Two coupling hubs face each other between a gearbox and a screw drive. Each hub is keyed on a 45 mm shaft and has to be kept from sliding off its end.

- The hub's bore is 37 mm long. The shaft ends 0.5 mm inside it and has an M10 tap, 23 mm deep.
- The hubs' inner faces stand 28 mm apart. A plastic spider with a 51 mm bore lies between them.
- Nothing may touch the spider or the retainer on the opposite shaft.
- The keys pass the torque; this part sees only the clamping force of its screw.
- It turns at 600 rpm, in a dry, closed housing.
- Yearly need: 80, two to a machine.

A disc on the shaft's end, pulled by one central screw, holds the hub without taking any of its length. As the shaft stops 0.5 mm short, the disc presses on the hub and not on the shaft.

The spider's bore sets the diameter: 50 mm leaves 0.5 mm all round. That overlaps the 45 mm bore only a little. After the chamfers the contact ring is about 1.5 mm wide, enough for a part that sees no working thrust.

The disc is 8 mm thick. An M10 countersunk head needs a cone 5.7 mm deep, so it sinks flush and still leaves a straight hole below. Two such discs leave 12 mm between them in the 28 mm gap.

The disc doesn't bear the full torque of its screw, which is class 12.9: the pull of some 45 kN would bend it at about 590 MPa, and C45 yields at little more than 300. The screw is therefore tightened to 20 N m only, with medium thread locker. That gives about 10 kN and 130 MPa, and is plenty for a hub that nothing pushes off.

It is turned and parted off from C45 bar, then blackened.

The model, in FreeCAD:

```python
"""End washer."""

import FreeCAD as App
import Part
from FreeCAD import Vector

EDGE = 0.5  # lead-in on every turned edge
CLEAR = {3: 3.4, 4: 4.5, 5: 5.5, 6: 6.6, 8: 9, 10: 11, 12: 13.5}
SUNK_HEAD = 2.24  # ISO 10642, times the thread

SPIDER_BORE = 51
END_WASHER_T, END_SCREW = 8, (10, 25)  # tightened to 20 N m only: the screw's full preload would bend the washer

washer = Part.makeCylinder((SPIDER_BORE - 1) / 2, END_WASHER_T)
washer = washer.makeChamfer(EDGE, [e for e in washer.Edges if isinstance(e.Curve, Part.Circle)])

d = CLEAR[END_SCREW[0]]
countersink = round(SUNK_HEAD * END_SCREW[0], 2)
washer = washer.cut(Part.makeCylinder(d / 2, END_WASHER_T))
washer = washer.cut(Part.makeCone(countersink / 2, d / 2, (countersink - d) / 2))

result = washer
Part.show(result)
```
